A winch's control board works in a box that spray and sea water get into, so it needs a sealed case of its own. The board is 80 x 76 x 1.6 mm, with M3 holes at ±36 and ±34 mm from its centre. Those holes line up with M3 threads in the metal plate behind, 45 mm from the box's wall. Twelve leads of 2.5 to 5 mm go in with their plugs already on, eight from one side and four from the opposite one. Bought split seals take four leads each, in a notch 34 x 13 mm in a 2 mm wall. Leave 25 mm over the board for leads and parts. The lid is flat, on a 2 mm foam seal that should close to 1.4 mm. Twenty a year.

The notches must be open at the top, because the leads arrive with plugs on. Each split seal drops into its notch and the lid shuts it in. Two notches go in one long wall and one in the opposite wall, for twelve leads.

The case is printed in PA12, 86 x 100 mm and 37 mm high, with 2 mm walls to suit the seals and a 1.5 mm floor. Four 7.5 mm bosses hold the board 5 mm up. The screws that hold the board run on through them into the plate behind, so the case needs no fixings of its own. That leaves 30 mm over the board. But the screws' 3.4 mm holes go right through the floor, and dry M3 screws would leave a gap of 0.2 mm all round, up which water creeps to the board. So all four screws are set in neutral-cure silicone sealant of the alkoxy kind, which fills their holes and doesn't corrode the board's copper, as the oxime kind can. Whoever takes the board out cleans the holes and sets the screws in fresh sealant.

Corner bosses have 2.3 mm pilots for tapping screws. Their tips stand 1.4 mm above the rim, so the lid stops there and the foam can't be over-squeezed. With its lid and screw heads the case stays inside the 45 mm.

The model, in build123d:

```python
"""Board case. The board's screws also hold it to the metal plate behind. The lid stops on the corners' bosses."""

from build123d import *

CLEAR = {3: 3.4, 4: 4.5, 5: 5.5, 6: 6.6, 8: 9, 10: 11}  # ISO 273 medium
TAPPING_PILOT = 2.3
COVER_SET = 1.4
PRINT_WALL = 2
WINCH_BOARD_HOLES = (72, 68)
BOARD_SEAT = 5
CASE = (86, 100, 5)
CASE_H = 37
CASE_FLOOR = 1.5
CASE_BOLTS = (75, 89)
ENTRY = (34, 13)
ENTRIES = [(1, 20), (1, -20), (-1, -12)]
CUT, UP = Mode.SUBTRACT, (Align.CENTER, Align.CENTER, Align.MIN)


def grid(size, at=(0, 0)):
    return [(at[0] + i * size[0] / 2, at[1] + j * size[1] / 2) for i in (-1, 1) for j in (-1, 1)]


def holes(d, spots, low, high):
    with Locations(*[(*spot, low) for spot in spots]):
        Cylinder(d / 2, high - low, align=UP, mode=CUT)


def block(xs, ys, zs, mode=Mode.ADD):
    with Locations(tuple(sum(pair) / 2 for pair in (xs, ys, zs))):
        Box(*(abs(b - a) for a, b in (xs, ys, zs)), mode=mode)


def slab(size, low, high, at=(0, 0), mode=Mode.ADD):
    """A rounded rectangle (width, length, corner radius), extruded."""
    with BuildSketch(Plane.XY.offset(low)) as outline:
        with Locations(at):
            RectangleRounded(*size)
    extrude(outline.sketch, high - low, mode=mode)


CASE_SCREWS = grid(CASE_BOLTS)

(w, l, r), (long, deep) = CASE, ENTRY
with BuildPart() as case:
    slab(CASE, 0, CASE_H)
    slab((w - 2 * PRINT_WALL, l - 2 * PRINT_WALL, r - PRINT_WALL), CASE_FLOOR, CASE_H, mode=CUT)
    with Locations(*grid(WINCH_BOARD_HOLES)):
        Cylinder(3.75, BOARD_SEAT, align=UP)
    with Locations(*CASE_SCREWS):
        Cylinder(4.5, CASE_H, align=UP)
        Cylinder(2.5, CASE_H + COVER_SET, align=UP)
    holes(CLEAR[3], grid(WINCH_BOARD_HOLES), 0, BOARD_SEAT)  # sealant fills them round the screws
    holes(TAPPING_PILOT, CASE_SCREWS, CASE_H - 9, CASE_H + COVER_SET)
    for wall, along in ENTRIES:
        block((wall * (w / 2 - 5), wall * w), (along - long / 2, along + long / 2), (CASE_H - deep, CASE_H), CUT)

result = case.part
```
